Eight hinge pins carry the reach and tilt cylinders on each truck. Each pin needs a retainer that stops it both from turning and from walking out. That makes 1,200 a year, all alike.

From the pin's axis: the pin is 24.9 mm in diameter and its end stands 4 mm proud of the lug. The lug has one M6 thread 28 mm from the axis. Some pins have a grease nipple in that end face, so it must stay open. The pins are alloy steel.

The strongest cylinder pushes 52 kN. With a friction coefficient of 0.15 its eye tries to turn the pin with 97 N m. For service the pin must come out complete with its retainer after one screw is removed.

At 28 mm from the axis, 97 N m becomes 3.5 kN on the M6 screw. On a 4 mm plate that is about 144 MPa of bearing pressure, which S355 takes. Four millimetres also matches the pin's projection, so pin and flag end flush and the face stays free for a nipple.

The flag is a 42 mm disc with a tapering tongue. Its 25.1 mm hole slips over the pin and is welded there, with the alloy pin preheated to about 300 °C and cooled slowly afterwards, so that the weld zone does not turn hard and crack. The tongue carries a 6.6 mm hole and ends in an 8 mm radius, which leaves about 4 mm of metal round the hole.

One flat outline does both jobs. At 1,200 a year it nests closely on a sheet and is cut complete with its holes. Zinc plating protects it.

CAD program (FreeCAD, mm):

```python
"""Pin flag."""

import math

import FreeCAD as App
import Part
from FreeCAD import Vector

CLEAR = {3: 3.4, 4: 4.5, 5: 5.5, 6: 6.6, 8: 9, 10: 11, 12: 13.5, 16: 17.5, 20: 22}  # ISO 273
PIN_D = 25
FLAG_T = 4
FLAG_REACH = 28


def make_flag():
    """The triangular flag, its tip rounded to radius 8."""
    x, y, r = 18, 10, 8
    tip = FLAG_REACH + 17
    half_angle = math.atan2(x, tip - y)
    cy = tip - r / math.sin(half_angle)
    tx = r * math.cos(half_angle)
    ty = cy + r * math.sin(half_angle)

    left, right = Vector(-x, y, 0), Vector(x, y, 0)
    t_left, t_right = Vector(-tx, ty, 0), Vector(tx, ty, 0)
    wire = Part.Wire([
        Part.LineSegment(left, right).toShape(),
        Part.LineSegment(right, t_right).toShape(),
        Part.Arc(t_right, Vector(0, cy + r, 0), t_left).toShape(),
        Part.LineSegment(t_left, left).toShape(),
    ])
    return Part.Face(wire).extrude(Vector(0, 0, FLAG_T))


def make_pin_flag():
    # the disc's seam lies inside the flag
    disc = Part.makeCylinder(21, FLAG_T).rotated(Vector(0, 0, 0), Vector(0, 0, 1), 90)
    body = disc.fuse(make_flag()).removeSplitter()
    pin_hole = Part.makeCylinder((PIN_D + 0.1) / 2, FLAG_T + 2, Vector(0, 0, -1))
    screw_hole = Part.makeCylinder(CLEAR[6] / 2, FLAG_T + 2, Vector(0, FLAG_REACH, -1))
    return body.cut([pin_hole, screw_hole]).removeSplitter()


result = make_pin_flag()
Part.show(result)
```
